Under the sliding bed of a 3D printer, one end of an open GT2 belt, 6 mm wide, has to be held, and the bed's home switch has to be struck. The datum is the middle of the bed plate's underside, x forward, y right, z up. M3 screws come down through the plate at x -19 and -8, y 0. The belt arrives from the rear with its pitch line at z -24.9, centred on y 0, teeth down, and pulls with up to 60 N. An M3 x 35 tightening screw runs along x at z -12, its head at the rear, to a second block that begins at x 3. The switch must meet an adjustable M3 screw head at (-25.4, 12.9, -26.3), facing rearward. Five a year.

Printing suits five a year and forms the belt's teeth directly. The piece is a PETG block 21 mm long, 14 wide and 30 high, from x -24 to -3, which leaves 6 mm to the second block for tightening.

A toothed slot runs through its whole length, so about ten belt teeth share the 60 N, some 6 N each. The slot is open on one side, so the belt is pushed in sideways, and its floor lies 0.2 mm beyond the belt's edge.

Two M3 inserts go into the top. The belt pulls 24.9 mm below the plate and tips the block with 60 x 24.9 = 1.5 N m. The front screw alone, 16 mm from the rear edge, would hold that with 93 N.

A lug on the right side carries the striker's insert 7 mm behind its head, so the screw can be set and locked with a nut. Printed on its side, the block has its layers along the belt's pull.

The part in OpenSCAD (millimetres):

```openscad
// Y belt holder.

$fn = 96;
eps = 0.01;

SIDE_L = 331;
INNER_X = SIDE_L / 2;
M3_FREE = 3.4;
INSERT_D = 4;
INSERT_L = 4;
BELT_W = 6;
BELT_PITCH = 2;
PULLEY_TEETH = 16;
// from the pitch line
BELT_BACK = 0.4;
BELT_LAND = -0.25;
BELT_TIP = -0.95;
PULLEY_R = PULLEY_TEETH * BELT_PITCH / (2 * PI);
SWITCH_T = 5.8;
SWITCH_REACH = 5.2;
SWITCH_PRESSED = 6.1;
// a screw with a jam nut presses the lever, and sets how far
STRIKER_OUT = 7;
STRIKER_LUG = 8;
Y_ROD_Y = 85;
Y_BELT_Z = 41;
MOUNT_SIDE = 10;
Y_SWITCH_AT = [-139, MOUNT_SIDE, 39.5];
DECK_Z = 71;
Y_BUSHES = [[-44, -Y_ROD_Y], [44, -Y_ROD_Y], [0, Y_ROD_Y]];
SADDLE_L = 28;
ANCHOR_GAP = 3;
ANCHOR_END = 24;
ANCHOR_H = 30;
ANCHOR_PULL_Z = -12;
ANCHOR_SCREWS = [-19, -8];
Y_REACH = INNER_X - Y_BUSHES[1][0] - SADDLE_L / 2;
Y_STRIKER = Y_SWITCH_AT + [SWITCH_PRESSED + Y_REACH, SWITCH_T / 2, SWITCH_REACH - DECK_Z];  // from the bed carriage

module block(x0, x1, y0, y1, z0, z1) {
    translate([x0, y0, z0])
        cube([x1 - x0, y1 - y0, z1 - z0]);
}

// A hole up from the origin, open at its start.
module bore(d, depth) {
    translate([0, 0, -eps])
        cylinder(d = d, h = depth + eps);
}

module striker_hole(head) {
    translate(head + [STRIKER_OUT, 0, 0])
        rotate([0, 90, 0]) {
            bore(INSERT_D, INSERT_L + 1);
            bore(M3_FREE, STRIKER_LUG);
        }
}

// The toothed side of a straight belt, as [along, from the pitch line] corners.
function belt_teeth(middles) = [
    for (s = middles)
        for (p = [[-0.6, BELT_LAND], [-0.3, BELT_TIP], [0.3, BELT_TIP], [0.6, BELT_LAND]])
            [s + p[0], p[1]]
];

// The outline of a toothed slot that holds a belt's end.
module belt_grip(first_tooth, last_tooth) {
    teeth = [for (p = belt_teeth([first_tooth : BELT_PITCH : last_tooth])) p - [0, 0.1]];
    polygon(concat(teeth, [
        [teeth[len(teeth) - 1][0], BELT_BACK + 0.1],
        [teeth[0][0], BELT_BACK + 0.1]
    ]));
}

// A block under the bed carriage with a toothed slot for one end of the belt.
module belt_anchor(x0, x1) {
    run = Y_BELT_Z + PULLEY_R - DECK_Z;
    slot_end = BELT_W / 2 + 0.2;
    difference() {
        block(x0, x1, -6, 8, -ANCHOR_H, 0);
        translate([0, slot_end, run])
            rotate([90, 0, 0])
                linear_extrude(height = slot_end + 6 + eps)
                    belt_grip(2 * floor(x0 / 2) - 1, x1 + 2);
        translate([x0, 0, ANCHOR_PULL_Z])
            rotate([0, 90, 0])
                bore(M3_FREE, x1 - x0 + eps);
    }
}

difference() {
    union() {
        belt_anchor(-ANCHOR_END, -ANCHOR_GAP);
        block(Y_STRIKER[0] + STRIKER_OUT, -ANCHOR_GAP, 8 - 1, Y_STRIKER[1] + 4.5, -ANCHOR_H, Y_STRIKER[2] + 6);
    }
    striker_hole(Y_STRIKER);
    for (x = ANCHOR_SCREWS)
        translate([x, 0, 0])
            rotate([180, 0, 0])
                bore(INSERT_D, INSERT_L + 2);
}
```
